A radiator fan on a diesel engine turns at 1870 rpm on two 6203 bearings (bore 17 mm, width 12 mm), and this fixed spindle carries their inner rings. It stands out from a flat face on the engine's timing case that has an M16 hole 28 mm deep; from this face the bearings lie at 14 to 26 and 44 to 56 mm with a loose sleeve between them, and the turning pulley round them begins at 10 mm. The case's cover is already on and stands 6 mm out from this face, with a 42 mm hole round the spindle. The belt pulls sideways with up to 400 N at 26 mm, the inner rings must be clamped so that they cannot creep, and 400 spindles are needed a year for dusty air at up to 40 °C.

I turn the spindle from hexagon bar, so the spanner flats come with the stock. A 22 mm long M16 end screws into the case and draws the hexagon's shoulder against its face. The hexagon is 27 mm across flats and stops 1 mm short of the turning pulley. Only 3 mm of it stands out of the cover, too little for an open spanner, so a tubular box spanner slid over the spindle tightens it.

A 22 mm collar follows and gives the first bearing its shoulder at 14 mm. The 17 mm seat for both bearings is ground. It ends 0.5 mm inside the outer bearing's face, so a washer under an M8 bolt presses on the ring and not on the spindle. That clamps both rings and the sleeve against the collar. The tapped hole is 20 mm deep. No wheel can grind a sharp corner where the seat meets the collar, so the seat has a relief there, 2 mm wide and 0.3 mm deep, and the first ring lies flat on the collar.

The weakest place is the thread's relief, 13 mm in diameter and 4 mm long, just inside the case. There the belt gives 400 × 30 / (π × 13³ / 32) = 56 MPa. C45 carries that with a wide margin, also under a load that shakes. The spindle is left bare.

The part in build123d (millimetres):

```python
"""Fan spindle, along x. The timing case's face is at x = 410, and the bearings lie toward +x."""

from build123d import *

CUT = Mode.SUBTRACT
FORE = (1, 0, 0)
FAR = (0, 1, 0)
UP = (0, 0, 1)
DOWN = (0, 0, -1)
WAY = {"x": FORE, "y": FAR, "z": UP}
TAPPED_DEPTH = 20
SPINDLE_X = 410
FAN_BEARING_X = (424, 454)
FAN_BEARING_BORE = 17
FAN_BEARING_W = 12
SPINDLE_THREAD = 22
SPINDLE_FLATS = 27
FAN_HUB_X = FAN_BEARING_X[0] - 4
UNDERCUT = (2, 0.3)  # the ground seat's relief at the collar: width, depth


def outline(*corners):
    """A polygon; a corner's third number is its radius, or its chamfer if negative."""
    with BuildSketch() as s:
        Polygon(*[c[:2] for c in corners], align=None)
        for u, v, size in [c for c in corners if len(c) > 2]:
            (fillet if size > 0 else chamfer)(s.vertices().sort_by_distance((u, v, 0))[0], abs(size))
    return s.sketch


def circles(d, places=((0, 0),), bore=0):
    with BuildSketch() as s:
        with Locations(*places):
            Circle(d / 2)
            if bore:
                Circle(bore / 2, mode=CUT)
    return s.sketch


def hexagons(flats, places=((0, 0),)):
    with BuildSketch() as s:
        with Locations(*places):
            RegularPolygon(flats / 2, 6, major_radius=False)
    return s.sketch


def pad(sketch, axis, span, mode=Mode.ADD, draft=0):
    start = {"x": Plane.YZ.offset(span[0]), "y": Plane.XZ.offset(-span[0]), "z": Plane.XY.offset(span[0])}[axis]
    extrude(start * sketch, amount=span[1] - span[0], dir=WAY[axis], taper=draft, mode=mode)


def drill(d, axis, span, places=((0, 0),)):
    pad(circles(d, places), axis, span, CUT)


def turned(*profile, at=(0, 0, 0), way=FORE, mode=Mode.ADD):
    """Revolves corners (along, radius[, corner radius]) about the line through at."""
    side = Vector(way).cross(Vector(FAR if abs(Vector(way).normalized().Z) > 0.9 else DOWN))
    revolve(Plane(origin=at, x_dir=way, z_dir=side) * outline(*profile), Axis(at, way), mode=mode)


def groove(span, inner, outer):
    """An annular cut about x, between two diameters."""
    pad(circles(outer, bore=inner), "x", span, CUT)


start, end, seat = SPINDLE_X - SPINDLE_THREAD, FAN_BEARING_X[1] + FAN_BEARING_W - 0.5, FAN_BEARING_BORE / 2
with BuildPart() as p:
    turned((start, 0), (start, 8, -1.5), (SPINDLE_X, 8), (SPINDLE_X, 11), (FAN_BEARING_X[0], 11), (FAN_BEARING_X[0], seat), (end, seat, -0.8), (end, 0))
    groove((SPINDLE_X - 4, SPINDLE_X), 13, 17)
    groove((FAN_BEARING_X[0], FAN_BEARING_X[0] + UNDERCUT[0]), FAN_BEARING_BORE - 2 * UNDERCUT[1], FAN_BEARING_BORE + 2)
    pad(hexagons(SPINDLE_FLATS), "x", (SPINDLE_X, FAN_HUB_X - 1))
    drill(8, "x", (end - TAPPED_DEPTH, end))

result = p.part
```
